To empty a fogging robot's tank, a cleaner pulls a small cock on a hose out of the robot's front. This part stows the cock and screens the inside of the robot from the opening; 300 are made a year. Measured from the robot's centre and the plate it stands on, the stowed cock's axis lies crosswise, 232 mm forward and 16 mm up. Its body, midway across the robot, is 20 mm across and 30 long, with a lever reaching 17 mm above the axis. On the right is a nozzle 12 mm across and 26 long, with a 15 mm cap over its last 10 mm; on the left, a 14 mm hose, which loops back and crosses behind, its front side at 179 mm. The plate has M4 threads 203 mm forward, ±30 mm from the middle. A door needs two M4 threads at ±39 mm, 33 up, facing forward at 250 mm. The robot's wall begins at 259 mm radius. Drips of disinfectant are likely.

A hood, a spring clip, two threaded bosses and two feet in one piece would need a mould with slides. For 300 a year I print it in PA12 powder, which springs well and does not mind drips of water or quaternary ammonium disinfectant. Bleach, peroxide and peracetic acid attack nylon in time; for a robot that sprays those, the part must be printed in polypropylene powder instead.

The hood is 90 mm wide and 39 mm high inside, with 2.5 mm walls, open in front and below, where the plate is its floor. That leaves 6 mm over the lever. The left wall is cut away for the hose, and the front follows a 258 mm radius.

The clip grips the nozzle, so the lever stays free. Its two jaws are 2.6 mm thick and narrow to 10.8 mm in front of the 12 mm nozzle. Each bends 0.6 mm over about 20 mm: 1.5 × 2.6 × 0.6 / 20² = 0.6 % strain, little for nylon.

The door's bosses join side wall and roof, with 5.6 mm holes for heat-set M4 inserts. The usual M4 insert wants that size; 5 mm holes would be 0.6 mm too narrow. The 13 mm bosses still keep 3.7 mm of wall. Two 3 mm feet behind take the plate's screws.

The part in build123d (millimetres):

```python
"""Drain niche. The cock is stowed in its clip, and comes out on its hose to reach a bucket. z = 0 is the upper plate."""

from build123d import *

UP = (Align.CENTER, Align.CENTER, Align.MIN)
DOWN = (Align.CENTER, Align.CENTER, Align.MAX)
SIDES = (-1, 1)
CLEAR = {3: 3.4, 4: 4.5, 5: 5.5, 6: 6.6}  # clearance holes, ISO 273 medium
UPPER_Z = 289
UPPER_T = 5
STAGE_Z = UPPER_Z + UPPER_T
DRIP_T = 1
MAT_T = 7
TANK_Z = STAGE_Z + DRIP_T + MAT_T
DRAIN_Z = TANK_Z + 8
DRAIN_Y = 117
DRAIN_STUB = 9
BARB, BARB_NECK = (11.5, 6), (10.6, 10)  # diameter and length, for a 10 mm hose
DRAIN_HOSE = (10, 14)
DRAIN_BEND = 30
COCK_Y = DRAIN_Y + DRAIN_STUB + BARB_NECK[1] + BARB[1] + 3 * DRAIN_BEND
NICHE = (90, 39)
NICHE_Y = 212
NICHE_R = 258
NICHE_WALL = 2.5
NICHE_BOLTS = (30, 203)
DRAIN_BOLTS = (39, 33)
DRAIN_BOSS = 11
DRAIN_BOSS_Y = 250


def around(angle, radius, z, tilt=0):
    """A seat on a round wall, so many degrees from the rear: its z points outward and its y up."""
    return Rot(0, 0, angle) * Pos(0, -radius, z) * Rot(90 - tilt, 0, 0)


DRAIN_SCREWS = [around(180, DRAIN_BOSS_Y, DRAIN_BOLTS[1]) * Pos(side * DRAIN_BOLTS[0], 0) for side in SIDES]  # above the upper plate
NICHE_HOLES = [(side * NICHE_BOLTS[0], NICHE_BOLTS[1]) for side in SIDES]


def slab(size, radius, low, high):
    """A block with rounded upright corners."""
    with BuildPart() as block:
        with BuildSketch(Plane.XY.offset(low)):
            RectangleRounded(size[0], size[1], radius)
        extrude(amount=high - low)
    return block.part


NOZZLE_D = 12
JAW_X = 23.5
JAW_W = 14
JAW_T = 2.6
JAW_CATCH = 0.6

corner, axis, gap = (Align.CENTER, Align.MIN, Align.MIN), DRAIN_Z - STAGE_Z, NOZZLE_D - 2 * JAW_CATCH
with BuildPart() as niche:
    with Locations((0, NICHE_Y - NICHE_WALL)):
        Box(NICHE[0] + 2 * NICHE_WALL, NICHE_R, NICHE[1] + NICHE_WALL, align=corner)
    with Locations((0, NICHE_Y)):
        Box(NICHE[0], NICHE_R, NICHE[1], align=corner, mode=Mode.SUBTRACT)
    Cylinder(NICHE_R, 2 * NICHE[1], align=UP, mode=Mode.INTERSECT)
    with Locations((-NICHE[0] / 2, COCK_Y - DRAIN_HOSE[1] / 2 - 2)):
        Box(4 * NICHE_WALL, NICHE_R, axis + DRAIN_HOSE[1] / 2 + 2, align=corner, mode=Mode.SUBTRACT)
    with Locations(*NICHE_HOLES):
        add(slab((14, 2 * (NICHE_Y - NICHE_BOLTS[1]) - 4), 0.4, 0, 3))
        Hole(CLEAR[4] / 2)
    with BuildSketch(Plane.YZ.offset(JAW_X)):
        with Locations((COCK_Y + 7, axis)):
            Rectangle(COCK_Y + 7 - NICHE_Y, gap + 2 * JAW_T, align=(Align.MAX, Align.CENTER))
            RectangleRounded(2 * (COCK_Y + 4 - NICHE_Y), gap, 3, mode=Mode.SUBTRACT)
            Polygon((0, -gap / 2 - 1.5), (0, gap / 2 + 1.5), (-4, gap / 2), (-4, -gap / 2), align=None, mode=Mode.SUBTRACT)
        with Locations((COCK_Y, axis)):
            Circle(NOZZLE_D / 2, mode=Mode.SUBTRACT)
    extrude(amount=JAW_W / 2, both=True)
    with Locations(*DRAIN_SCREWS):
        Box(DRAIN_BOSS + 2, DRAIN_BOSS + 2, 10, align=DOWN)
        Cylinder(2.8, 8, align=DOWN, mode=Mode.SUBTRACT)  # for a heat-set M4 insert

result = niche.part
```
